We need a pillar that holds a robot's deck above its chassis plate. Measure from the plate's top face: the deck's underside lies 224 mm above it. Both plates have a 9 mm hole on the pillar's axis. M8 screws come through these holes from outside and reach 14 to 16 mm past the plate. Between 100 and 102 mm up, the pillar passes a thin floor plate through a 27 mm hole.

A camera lift stands on the deck. When its drive stalls, the worst-placed pillars see 2.3 kN each, as pull or push. The robot works indoors, in dry rooms. Each robot takes eight, so we need 400 a year.

One length and two threads are all that matters here. A round bar of 6061, faced on the lathe to 224 mm, gives both square ends, and all eight in a robot stay alike.

The diameter is 25 mm, which leaves 1 mm all round in the floor plate's 27 mm hole. Beside the thread the section is π/4 × (25² − 8²) = 441 mm², so 2.3 kN makes only 5 MPa. The wide end faces are what keep the deck from rocking.

Each end is tapped M8, 26 mm deep. The longest screw reaches 16 mm, twice its diameter, which suits aluminium, and it can't touch the bottom before it clamps. The ends have 0.5 mm chamfers, and the post is anodised.

CAD program (FreeCAD, mm):

```python
"""Post."""

import FreeCAD as App
import Part
from FreeCAD import Vector

LEAD_IN = 0.5
DECK_Z = 354
DECK_T = 6
CHASSIS_Z, CHASSIS_T = 119, 5
CHASSIS_TOP = CHASSIS_Z + CHASSIS_T
POST_D = 25
POST_THREAD = 26


length = DECK_Z - DECK_T - CHASSIS_TOP
post = Part.makeCylinder(POST_D / 2, length)
post = post.makeChamfer(LEAD_IN, [e for e in post.Edges if isinstance(e.Curve, Part.Circle)])

# Threads are plain, at the major diameter.
bottom = Part.makeCylinder(8 / 2, POST_THREAD)
top = Part.makeCylinder(8 / 2, POST_THREAD, Vector(0, 0, length - POST_THREAD))

result = post.cut([bottom, top])
Part.show(result)
```
